Where the right wing of a small unmanned aircraft meets the body, a hand-turned screw holds it on. A cover must hide that screw, complete the body's skin and come off without tools before each derigging.

Datum: x forward, y outboard from the centre line, z up from the flat land on which the cover sits.

- Opening: inner wall at y = 138, rear wall from x = 484 there to x = 466 at y = 198, where a rib closes it; front wall from x = 562 at y = 138, forward and outward at 45° to the leading edge. Corners have 14 mm radius; walls open upward by 2°.
- Skin to continue: about 42 mm high at the inner rear corner, 29 at the outer one, running down to the leading edge.
- Screw along y at x = 492, z = 8; its 16 mm head ends at y = 182.5 and must not work loose in flight.
- On the land: a tapered peg, 14 mm across and 8 high, at x = 514, y = 154; an 8 x 3 mm magnet, flush, at x = 538, y = 152; a finger scoop at x = 548, y = 173.
- Suction up to 2 N at 80 km/h.
- 2,000 a year.

Lifting off by hand and 2 N of suction call for a light plug with a magnetic hold, not for a fastener. I mould it solid in EPO bead foam, in a steam chest. It is a few centimetres thick, so it needs no ribs.

It stands 0.5 mm clear of the opening all round, and its sides lean 2° with the walls, so it comes free as soon as it rises; only the face toward the rib is upright, as the rib is. A socket for the peg fixes its place, and a seat for a second 8 x 3 mm magnet faces the one in the land. The solid nose overhangs the finger scoop, which gives a fingertip something to lift.

The pocket over the screw is 19 mm wide, 1.5 mm clear round the head, and open downward. Its inner wall stands at y = 181.5, 1 mm behind the head. With the cover on, the screw can back out by no more than that.

CAD program (CadQuery, mm):

```python
"""Right shoulder cover: the left one is drawn, with y toward the left wing, and mirrored, so outboard is -y in the result."""

import math
import cadquery as cq

ROOT = 200  # half the width between the wing joints
EDGE = 2  # half the trailing edge
DRAFT = 2
GLUE = 0.05  # bond line
SEAM = 0.5  # play round the cover
BODY_ROWS = [
    (0, 790, -4, 92, 74, 38, 40, 3),
    (35, 779, 1, 89, 73, 38, 40, 3),
    (70, 743, 25, 78, 66, 37, 39, 3),
    (100, 680, 50, 62, 53, 35, 38, 3),
    (130, 606, 67, 47, 37, 31, 36, 3),
    (165, 554, 77, 36, 25, 28, 34, 2.5),
    (ROOT, 528, 80, 32, 21, 27, 33, EDGE),
]
BOSS_HIGH, BOSS_WIDE = 37, 42  # the tail boss swells out of the trailing edge
BODY_STEP = 10
MAGNET = (8, 3)  # diameter and thickness; the cover's one pair holds 12 N against 2 N of suction at 80 km/h
SHOULDER = [(456, 230), (484, 138), (562, 138), (624, 200), (624, 230)]  # plan of the cover over the wing screw
SHOULDER_MAGNET, SHOULDER_PEG = (538, 152), (514, 154)
PANEL_R = 14
PEG_D, PEG_H, PEG_DRAFT = 14, 8, 10
RIB = 2
RIB_BOSS = 8
LOCK_X = 492
LOCK_Z = 8
LOCK_HEAD_D = 16
LOCK_HEAD = 9.5
LOCK_GUARD_Y = ROOT - RIB_BOSS - LOCK_HEAD - 1  # the shoulder cover stands behind the wing screw's head, so that it can't back out


def between(rows, y):
    """The row at y on the fair curve through all rows, which is level at the centre line."""
    ys = [r[0] for r in rows]
    k = min(max(sum(v <= y for v in ys) - 1, 0), len(rows) - 2)
    steps = [b - a for a, b in zip(ys, ys[1:])]
    t, found = (y - ys[k]) / steps[k], []
    for column in list(zip(*rows))[1:]:
        rates = [(b - a) / h for a, b, h in zip(column, column[1:], steps)]
        slopes = [0.0] * len(rows)
        for _ in range(40):
            slopes[0] = (3 * rates[0] - slopes[1]) / 2 if ys[0] else 0
            for i, (g, h) in enumerate(zip(steps, steps[1:]), 1):
                slopes[i] = (h * (3 * rates[i - 1] - slopes[i - 1]) + g * (3 * rates[i] - slopes[i + 1])) / (2 * (g + h))
            slopes[-1] = (3 * rates[-1] - slopes[-2]) / 2
        found.append(column[k] + steps[k] * t * (rates[k] + (1 - t) * ((1 - t) * (slopes[k] - rates[k]) - t * (slopes[k + 1] - rates[k]))))
    return found


def tan(degrees):
    return math.tan(math.radians(degrees))


def ordinate(t, height, crest, edge, boss=0):
    """Height of the skin over the chord at the fraction t of it."""
    return height * math.sqrt(100 * t / crest) * (100 * (1 - t) / (100 - crest)) ** ((100 - crest) / crest / 2) + edge * t + boss * t**8


def aerofoil(y, nose, tail, above, below, crest_above, crest_below, edge=EDGE, boss=0):
    """A reflexed section with a blunt, slightly crowned trailing edge."""

    def point(t, height):
        return cq.Vector(nose - t * (nose - tail), y, height)

    fractions = [(1 - math.cos(math.radians(9 * k))) / (1 - math.cos(math.radians(144))) for k in range(17)]
    top = [point(t, ordinate(t, above, crest_above, edge, boss)) for t in fractions]
    bottom = [point(t, -ordinate(t, below, crest_below, edge, boss)) for t in fractions]
    skin = cq.Edge.makeSpline(top[::-1] + bottom[1:], parameters=list(range(33)))
    back = cq.Edge.makeSpline([bottom[-1], point(1, 0) - cq.Vector(0.06 * (edge + boss), 0, 0), top[-1]], parameters=[0, 1, 2])
    return cq.Wire.assembleEdges([skin, back])


def body_skin():
    sections = []
    for y in range(-ROOT, ROOT + 1, BODY_STEP):
        *row, edge = between(BODY_ROWS, abs(y))
        bell = (y / BOSS_WIDE) ** 2
        sections.append(aerofoil(y, *row, edge=edge, boss=BOSS_HIGH * math.exp(-bell * (1 + bell) / 2)))
    return cq.Workplane(obj=cq.Solid.makeLoft(sections))


def shoulder_prism(grow=0):
    """The plan with round corners, narrowing downward from z = 50 to z = -1."""
    return (
        cq.Workplane("XY")
        .polyline(SHOULDER)
        .close()
        .offset2D(-PANEL_R, "intersection")
        .offset2D(PANEL_R + grow + 1, "arc")
        .extrude(51, taper=DRAFT)
        .mirror("XY")
        .translate((0, 0, 50))
    )


def lock_pocket():
    """A groove along y with a round floor, which widens toward its mouth."""
    r, mouth = LOCK_HEAD_D / 2 + 1.5, -1
    flare = (LOCK_Z - mouth) * tan(DRAFT)
    return (
        cq.Workplane("XZ", origin=(0, LOCK_GUARD_Y, 0))
        .moveTo(LOCK_X - r, LOCK_Z)
        .lineTo(LOCK_X - r - flare, mouth)
        .lineTo(LOCK_X + r + flare, mouth)
        .lineTo(LOCK_X + r, LOCK_Z)
        .threePointArc((LOCK_X, LOCK_Z + r), (LOCK_X - r, LOCK_Z))
        .close()
        .extrude(LOCK_GUARD_Y - ROOT)
    )


def magnet_seat(x, y):
    return cq.Workplane("XY", origin=(x, y, -1)).circle(MAGNET[0] / 2 + GLUE).extrude(MAGNET[1] + 1)


def peg(x, y, grow=0):
    return cq.Workplane("XY", origin=(x, y, 0)).circle(PEG_D / 2 + grow).extrude(PEG_H + 5 * grow, taper=PEG_DRAFT)


def make_left_shoulder_cover():
    slab = cq.Workplane("XY", origin=(400, 100, 0)).box(300, ROOT - RIB - SEAM - 100, 60, centered=False)
    return (
        shoulder_prism(-SEAM)
        .intersect(slab)
        .intersect(body_skin())
        .cut(lock_pocket())
        .cut(peg(*SHOULDER_PEG, 2 * GLUE))
        .cut(magnet_seat(*SHOULDER_MAGNET))
    )


result = make_left_shoulder_cover().mirror("XZ")
```
